Please design the mount for a small rotary encoder that reads the heading of a vehicle's drive unit. The origin is the encoder's axis, and +y points to the centre of the large ring gear, 95 mm away.

The encoder is 22 mm across and weighs 35 g. It has an M10 x 0.75 neck, 8 mm long, with a nut 14 mm across flats and 2.5 mm thick. It hangs under a steel frame plate, and its nut sits in an 18 mm hole of that plate. The plate offers two M3 threads at x = ±20.5, y = -10.

The encoder's gear meshes with the ring, so its distance must be adjustable by 0.5 mm each way. A moving bracket comes up from below and leaves 4.5 mm of height at the outer ends of the mount. Gear forces are negligible, and shocks reach 3 g. 500 a year.

Little force but little height: a flat 2 mm plate of S235 does the job. With M3 button head screws, whose heads are 1.65 mm high, it takes up 3.65 of the 4.5 mm at its ends; cap heads, 3 mm high, would need 5 mm and must not be used. The plate leaves the encoder's neck enough thread for the nut.

A 26 mm disc with a 10.2 mm hole backs the whole face of the encoder. A 10 mm wide bar with round ends, set 10 mm back from the axis, carries the two screws. The inner corners where bar and disc meet are rounded to 3 mm.

The screw holes are 3.4 mm wide and stretched by 1 mm along y. The plate can therefore slide 0.5 mm towards the ring or away from it, which sets the backlash before the screws are tightened. The nut has room for that in its 18 mm hole. Everything is one laser cut, with no bends or threads.

The part in build123d (millimetres):

```python
"""Encoder plate."""

from build123d import *

CLEAR = {3: 3.4, 4: 4.5, 5: 5.5, 6: 6.6}
BRACKET_CORNER_R = 3
TENON_PLAY = 0.2
ENCODER_BUSH_D = 10
ENCODER_PLATE_T, ENCODER_PLATE_R, ENCODER_EAR_R, ENCODER_SCREW_AT = 2, 13, 5, (20.5, -10)
ENCODER_EARS = [(s * ENCODER_SCREW_AT[0], ENCODER_SCREW_AT[1]) for s in (-1, 1)]

with BuildPart() as plate:
    with BuildSketch() as sketch:
        ear_x, ear_y = ENCODER_SCREW_AT
        with Locations((0, ear_y)):
            SlotCenterToCenter(2 * ear_x, 2 * ENCODER_EAR_R)
        Circle(ENCODER_PLATE_R)
        fillet(sketch.vertices().filter_by(lambda v: abs(v.Y - ear_y - ENCODER_EAR_R) < 0.01 and abs(v.X) < ENCODER_PLATE_R), BRACKET_CORNER_R)
        Circle((ENCODER_BUSH_D + TENON_PLAY) / 2, mode=Mode.SUBTRACT)
        with Locations(*ENCODER_EARS):  # slotted, to set the backlash
            SlotCenterToCenter(1, CLEAR[3], rotation=90, mode=Mode.SUBTRACT)
    extrude(amount=ENCODER_PLATE_T)

result = plate.part
```
